Turning a knob on top of a heat press raises or lowers its head, which sets the pressure. This part is the screw between knob and column. Heights are from the underside of the head's roof.

- **Roof:** 10 mm thick, 15.5 mm hole. A thrust bearing 15 x 28 x 4 mm lies under it.
- **Above the roof:** a 2.5 mm washer, 0.8 mm of play, then a collar 11 mm high with a 15.5 mm bore and a 5 mm cross hole at mid-height.
- **Knob:** stands on the collar; 10 mm square socket, 12 mm deep, held from above.
- **Nut, fixed in the column:** M16 x 2, 24 mm long, its top 4 mm counterbored to 16.5 mm. The column's bore below it is 34.95 mm. Above it the column goes on for 8 mm, with a 38 mm bore.
- The head weighs on the screw at rest and pulls it up with 3.5 kN in use.
- Travel is 89 mm, with a firm stop at both ends.
- 20,000 a year.

Steel 23MnB4 suits cold heading and thread rolling, which is how I make this screw at 20,000 a year.

A 26 x 5 mm flange carries the bearing. Above it a 14.9 mm stem is 28.3 mm long, the sum of bearing, roof, washer, play and collar. A 5 mm cross hole takes the collar's pin. Even there 3.5 kN gives only about 35 MPa. A 9.5 mm square on top drives the knob, with a hole for an M5 screw.

From the flange's top to the lower end, 118 mm is flange, travel and nut added up: 5 + 89 + 24. The flange landing on the nut is the lower stop. Flange and bearing are 9 mm high together, so the roof then stays 1 mm clear of the column's rim. A 3 mm neck at the rolling diameter, 14.7 mm, drops into the nut's counterbore, so the thread's run-out cannot jam first. An M8 hole in the lower end holds a washer that meets the nut's underside as the upper stop.

The part in FreeCAD (millimetres):

```python
"""Height screw. z = 0 is the flange's top, 4 mm below the underside of the head's roof."""

import FreeCAD as App
import Part
from FreeCAD import Vector

NUT_H = 24
SCREW_D = 16
SCREW_BLANK = 14.7
SCREW_NECK = 3
FLANGE_D = 26
FLANGE_T = 5
STEM_D = 14.9
SQUARE = 9.5
SQUARE_L = 12
BEARING_T = 4
THRUST_T = 2.5
COLLAR_H = 11
END_PLAY = 0.8
LIFT = 89
ARM_Z = 345
ROOF = 10
SCREW_Z = ARM_Z - ROOF - BEARING_T
SCREW_L = FLANGE_T + LIFT + NUT_H
COLLAR_Z = ARM_Z + THRUST_T + END_PLAY
KNOB_Z = COLLAR_Z + COLLAR_H
STEM_L = KNOB_Z - SCREW_Z

r, neck, flange, stem, below = SCREW_D / 2, SCREW_BLANK / 2, FLANGE_D / 2, STEM_D / 2, -FLANGE_T - SCREW_NECK
profile = [(0, -SCREW_L), (r, -SCREW_L), (r, below), (neck, below), (neck, -FLANGE_T), (flange - 0.5, -FLANGE_T), (flange, 0.5 - FLANGE_T),
           (flange, -0.5), (flange - 0.5, 0), (stem, 0), (stem, STEM_L), (0, STEM_L), (0, -SCREW_L)]
screw = Part.Face(Part.makePolygon([Vector(x, 0, z) for x, z in profile])).revolve(Vector(0, 0, 0), Vector(0, 0, 1), 360)
square = Part.makeBox(SQUARE, SQUARE, SQUARE_L, Vector(-SQUARE / 2, -SQUARE / 2, STEM_L))
cross_hole = Part.makeCylinder(2.5, 2 * FLANGE_D, Vector(0, -FLANGE_D, STEM_L - COLLAR_H / 2), Vector(0, 1, 0))
top_hole = Part.makeCylinder(5 / 2, 11, Vector(0, 0, STEM_L + SQUARE_L - 11))
bottom_hole = Part.makeCylinder(8 / 2, 17, Vector(0, 0, -SCREW_L))

result = screw.fuse(square).cut(top_hole).cut(bottom_hole).cut(cross_hole).removeSplitter()
Part.show(result)
```
